This is the wiping edge at the back of a floor robot's suction squeegee: it stops the water that the front edge lets in, so the air can carry it off. It sits in a moulded groove that follows an arc of 324 mm radius, bowed backward at the middle and running out 178 mm to each side of the centre line. Measured up from the floor, the groove opens at 12 mm and ends at 20 mm; it is 1.82 mm wide at the mouth and 1.66 mm at the bottom. Springs press the whole squeegee down with 23 N. The floor is wet with detergent and gritty. Cleaning staff replace the part by hand, and production needs 2,000 a year.

NBR sheet of 2 mm suits the groove: it is squeezed by 0.18 mm at the mouth and 0.34 at the bottom. That holds the blade without screws and still lets a hand pull it out.

The blade is 20 mm high, so it fills the groove and leaves 12 mm free to bend and trail on the floor. Along the arc it measures 372 mm, which brings both ends to 176 mm from the centre line, 2 mm inside the groove's.

It is cut as a straight strip on a steel-rule die and takes its 324 mm radius from the groove, since 2 mm rubber bends that far easily. The lower edge has no notches, because each one would leave a streak of water behind the robot.

The part in FreeCAD (millimetres):

```python
"""Rear blade."""

import math
import FreeCAD as App
import Part
from FreeCAD import Vector

SHEET = 2
SQUEEGEE_HALF = 176
BLADE_H = 20
REAR_ARC = (190, 324)
Z = Vector(0, 0, 1)


def blade_angle(arc):
    return 2 * math.degrees(math.asin(SQUEEGEE_HALF / arc[1]))


arc = REAR_ARC

(apex, r), angle = arc, blade_angle(arc)
profile = Part.Face(Part.makePolygon([
    Vector(r - SHEET / 2, 0, 0),
    Vector(r - SHEET / 2, 0, BLADE_H),
    Vector(r + SHEET / 2, 0, BLADE_H),
    Vector(r + SHEET / 2, 0, 0),
    Vector(r - SHEET / 2, 0, 0),
]))
blade = profile.revolve(Vector(0, 0, 0), Z, angle)
blade.Placement = App.Placement(Vector(0, apex - r, 0), App.Rotation(Z, 90 - angle / 2))

result = blade
Part.show(result)
```
